A robot finger's middle bone sits between two forks, each 10.6 mm wide inside, whose axes are 26 mm apart. It must hold short steel pins whose 6 mm journals turn in the forks' cheeks, 3 mm thick at the first axis, while the middle stays open for a tendon's end, wires and two thin links. From the first axis, the tendon pulls with 175 N at the motor's rated torque, and 263 N at its peak, on a 2 mm pin 6.8 mm toward the palm and 5.3 mm along; return springs hook on pins near the second axis, a pin of each neighbour circles its axis at 5.5 mm (seen from the bone and measured from its direction toward the fingertip, the first starts 45° toward the back and swings on through 90° as the finger bends, the second starts 70° toward the palm and swings on through 86°), and a cover and pad are screwed together through the bone 12.5 mm along and 5.9 mm to each side. The yearly need is 1,000.

The hard part is holding a short pin in a thin cheek. The bone is 10.4 mm wide with a 6.4 mm hollow, so each cheek is only 2 mm. When the straight finger presses with its tip at peak torque, about 19 N act 26 mm beyond the second axis and put some 120 N into the two links, whose lever there is 4.2 mm. Links and tendon together load the first joint with about 380 N, so a journal takes about 190 N with its centre some 2.5 mm outside the cheek's middle. On a 4.5 mm seat, direct and tilting load add up to about 180 MPa at the edge. Acetal would yield; 7075-T6 has ample margin and keeps its press fit. It is milled from the solid and black anodised, and each pair of seats is reamed together.

A web between the cheeks closes the palm side at mid-length. Ears reach out to 8.2 mm on each side there, drilled for the screws of pad and cover, so that these clamp on metal.

Two curved tracks clear the neighbours' pins. The first ends where the joint is straight and stops it there.

The part in FreeCAD (millimetres):

```python
"""Middle phalanx."""

import math
import FreeCAD as App
import Part
from FreeCAD import Vector

MIDDLE = 26
FLEXION = 90
HOLLOW = 3.2
INNER = 5.2
PIN_SEAT_D = 4.5
DOWEL_D = 2.01
TIGHT_DOWEL = 2
PIP_ANCHOR = (-6.8, 5.3)
LINK_ARM = 5.5
ARM_ANGLE = 45
PIP_SPRING_END = (5, 26)
TIP_ARM_ANGLE = 70
TIP_FLEXION = 86
PHALANX_FRONT = -7
PAD_RIM = -4.2
MIDDLE_SCREWS = [(-5.9, 12.5), (5.9, 12.5)]
MIDDLE_SEAT = 0.5
X = Vector(1, 0, 0)
Y = Vector(0, 1, 0)


def sin(angle):
    return math.sin(math.radians(angle))


def cos(angle):
    return math.cos(math.radians(angle))


def arm(radius, angle, z=0):
    """(y, z) of a pin at that radius from a joint at z, turned from the link's direction toward its back."""
    return radius * sin(angle), z + radius * cos(angle)


DIP_SPRING_PIN = arm(LINK_ARM, ARM_ANGLE, MIDDLE)


def closed(corners):
    """A face from corners (start, middle or None, end): arcs joined by straight lines."""
    edges = []
    for (a, m, b), (following, _, _) in zip(corners, corners[1:] + corners[:1]):
        if m is not None:
            edges.append(Part.Arc(a, m, b).toShape())
        if (following - b).Length > 1e-6:
            edges.append(Part.LineSegment(b, following).toShape())
    return Part.Face(Part.Wire(edges))


def outline(*points):
    """A polygon through (y, z), or (y, z, radius) for a rounded corner."""
    corners = []
    for before, here, after in zip(points[-1:] + points[:-1], points, points[1:] + points[:1]):
        p = Vector(0, *here[:2])
        if len(here) == 2:
            corners.append((p, None, p))
            continue
        u = (Vector(0, *before[:2]) - p).normalize()
        v = (Vector(0, *after[:2]) - p).normalize()
        half = u.getAngle(v) / 2
        leg = here[2] / math.tan(half)
        middle = p + (u + v).normalize() * (here[2] / math.sin(half) - here[2])
        corners.append((p + u * leg, middle, p + v * leg))
    return closed(corners)


def hull(*circles):
    """A belt round circles (y, z, radius), given anticlockwise."""
    pairs = zip(circles, circles[1:] + circles[:1])
    normals = [math.atan2(b[1] - a[1], b[0] - a[0]) - math.acos((a[2] - b[2]) / math.dist(a[:2], b[:2])) for a, b in pairs]
    corners = []
    for (y, z, r), start, end in zip(circles, normals[-1:] + normals[:-1], normals):
        angles = (start, start + (end - start) % math.tau / 2, end)
        corners.append(tuple(Vector(0, y + r * math.cos(t), z + r * math.sin(t)) for t in angles))
    return closed(corners)


def pin_track(radius, start, end, z=0):
    """The 3.1 mm track in which a 2 mm pin swings round a joint; its end at start is the pin's stop."""
    half = 1.55
    short = math.copysign(math.degrees((half - DOWEL_D / 2) / radius), end - start)
    a, b = start + short, end
    spot = lambda r, angle: Vector(0, *arm(r, angle, z))
    along = lambda angle: Vector(0, cos(angle), -sin(angle)) * math.copysign(half, short)
    inner, outer = radius - half, radius + half
    return closed([(spot(inner, a), spot(inner, (a + b) / 2), spot(inner, b)),
                   (spot(inner, b), spot(radius, b) + along(b), spot(outer, b)),
                   (spot(outer, b), spot(outer, (a + b) / 2), spot(outer, a)),
                   (spot(outer, a), spot(radius, a) - along(a), spot(inner, a))])


def extrude_both(face, amount):
    """Extrudes a face in the YZ plane by amount each way."""
    return face.translated(X * -amount).extrude(X * (2 * amount))


def cross_holes(spots, half, d=TIGHT_DOWEL):
    """Reamed in line through both cheeks, with a 0.1 mm chamfer at the +x mouth."""
    cutters = []
    r = d / 2
    for y, z in spots:
        profile = Part.makePolygon([
            Vector(half, y, z),
            Vector(half, y + r + 0.1, z),
            Vector(half - 0.1, y + r, z),
            Vector(-half, y + r, z),
            Vector(-half, y, z),
            Vector(half, y, z),
        ])
        cutters.append(Part.Face(profile).revolve(Vector(0, y, z), X, 360))
    return cutters


holes = [*cross_holes([(0, 0), (0, MIDDLE)], INNER, PIN_SEAT_D),
         *cross_holes([PIP_ANCHOR, PIP_SPRING_END, DIP_SPRING_PIN], INNER),
         *(Part.makeCylinder(0.9, MIDDLE_SEAT - PHALANX_FRONT + 0.3, Vector(x, PHALANX_FRONT, z), Y) for x, z in MIDDLE_SCREWS)]

body = outline((-3, 0), (3.6, 0), (3.6, 7), (MIDDLE_SEAT, 9.8, 1.6), (MIDDLE_SEAT, 15.2, 1.6), (4, 20), (3, MIDDLE),
               (-3, MIDDLE), (-3.6, 20.5), (PHALANX_FRONT, 17.5), (PHALANX_FRONT, 5))
pip_end = hull((0, 0, 3.9), (*PIP_ANCHOR, 2.2))
dip_end = hull((0, MIDDLE, 3.9), (1.5, 20, 2.5), (*PIP_SPRING_END, 2.1), (*DIP_SPRING_PIN, 1.9))
link = extrude_both(body, INNER).multiFuse([extrude_both(pip_end, INNER), extrude_both(dip_end, INNER)]).removeSplitter()

for track in (pin_track(LINK_ARM, ARM_ANGLE, ARM_ANGLE + FLEXION),
              pin_track(LINK_ARM, -TIP_ARM_ANGLE, -TIP_ARM_ANGLE - TIP_FLEXION, MIDDLE)):
    link = link.cut(extrude_both(track, INNER + 1))

# ears for pad and cover
ears = Part.makeBox(2 * 8.2, MIDDLE_SEAT - PAD_RIM, 5, Vector(-8.2, PAD_RIM, 10))
link = link.fuse(ears).removeSplitter()

# the hollow, round the web
hollow = Part.makeBox(2 * HOLLOW, 20, MIDDLE + 14, Vector(-HOLLOW, -10, -6))
web = Part.makeBox(2 * HOLLOW, PHALANX_FRONT + 1.6 + 10, 8.5, Vector(-HOLLOW, -10, 8.5))
link = link.cut(hollow.cut(web))

for hole in holes:
    link = link.cut(hole)

result = link.removeSplitter()
Part.show(result)
```
